Workshop dust settles on a piston rod that a lock must grip. This part cleans the rod as it goes in. Depths run inward from the lock's front face.

- Rod: chromed, 19.96 mm, greased, up to 400 mm/s both ways.
- Metal cover round the rod: a 23.5 mm hole from 0.5 to 2.7 deep, flared at its mouth; then a groove 26 mm across and 3 wide; then a 20.5 mm hole.
- Nothing may stand out of the front face: spanner flats on the rod stop 2.5 mm from it, and reach it when the end bumper is squeezed.
- The part goes in from the front by hand, and must stay put when the rod moves out.
- No air pressure; -10 to 60 °C.
- 1,200 a year.

Only one edge should rub, and it must face the dirt. I mould a one-piece ring in NBR, soft enough to fold through the 23.5 mm hole and spring into the groove.

Its foot is 2.8 mm long and 26.2 across, so it sits lightly squeezed in the groove with 0.2 mm of end play. The groove's front wall holds it when the rod moves out. The ring is 5.0 mm long. A lip that reached the front face would make it 5.6 mm, which is too long: when the rod moves out and draws the foot against the front wall, 2.7 mm deep, 2.8 mm of ring ahead of the foot would put the lip 0.1 mm out of the face. The lip also swings forward as the rod spreads it. So I keep the neck short, with 2.2 mm of ring ahead of the foot; the lip's tip then lies 0.5 mm inside. Spread by 0.32 mm, the lip turns about its neck, some 1.7 mm behind the rubbing edge and 1.4 mm further out, so its tip comes forward by roughly 0.32 x 1.4 / 1.7 = 0.26 mm. That leaves about 0.2 mm for the moulding's tolerance.

The lip's bore is 19.32 mm, a bite of about 0.3 mm all round on the rod. It thins to 0.4 mm at the tip, so it follows the rod without much drag. Behind the lip the bore opens to 21.4 mm and clears the rod. The neck, 23.3 mm, has 0.1 mm of room all round.

The model, in OpenSCAD:

```openscad
// Rod scraper. Its origin is the tip of its lip, which points out of the lock.

$fn = 96;

ROD = 20;
ROD_PLAY = 0.08;  // off each rod; the chrome takes half of it back
BREAK = 0.3;
SEAL_GROOVE = 26;
SEAL_BITE = 0.3;
SCRAPER_L = 5;  // the length keeps the lip inside the lock's front face
SCRAPER_BODY = 2.8;
SCRAPER_LIP = 1.7;
SCRAPER_TIP = 0.4;
SCRAPER_BORE = 21.4;
SCRAPER_FIT = 0.2;
NOSE_HOLE = 23.5;
ROD_D = ROD - ROD_PLAY;

tip = ROD_D - 2 * SEAL_BITE;
neck = NOSE_HOLE - SCRAPER_FIT;
body = SCRAPER_L - SCRAPER_BODY;
body_d = SEAL_GROOVE + SCRAPER_FIT;

// What is revolved: radius across, length up.
module half_section() {
    polygon([
        // inside
        [tip / 2, 0],
        [tip / 2, BREAK],
        [SCRAPER_BORE / 2, body],
        [SCRAPER_BORE / 2, SCRAPER_L],
        // outside
        [body_d / 2 - BREAK, SCRAPER_L],
        [body_d / 2, SCRAPER_L - BREAK],
        [body_d / 2, body],
        [neck / 2, body],
        [neck / 2, SCRAPER_LIP],
        [tip / 2 + SCRAPER_TIP, 0]
    ]);
}

module scraper() {
    rotate([0, 90, 0])
        rotate_extrude()
            half_section();
}

scraper();
```
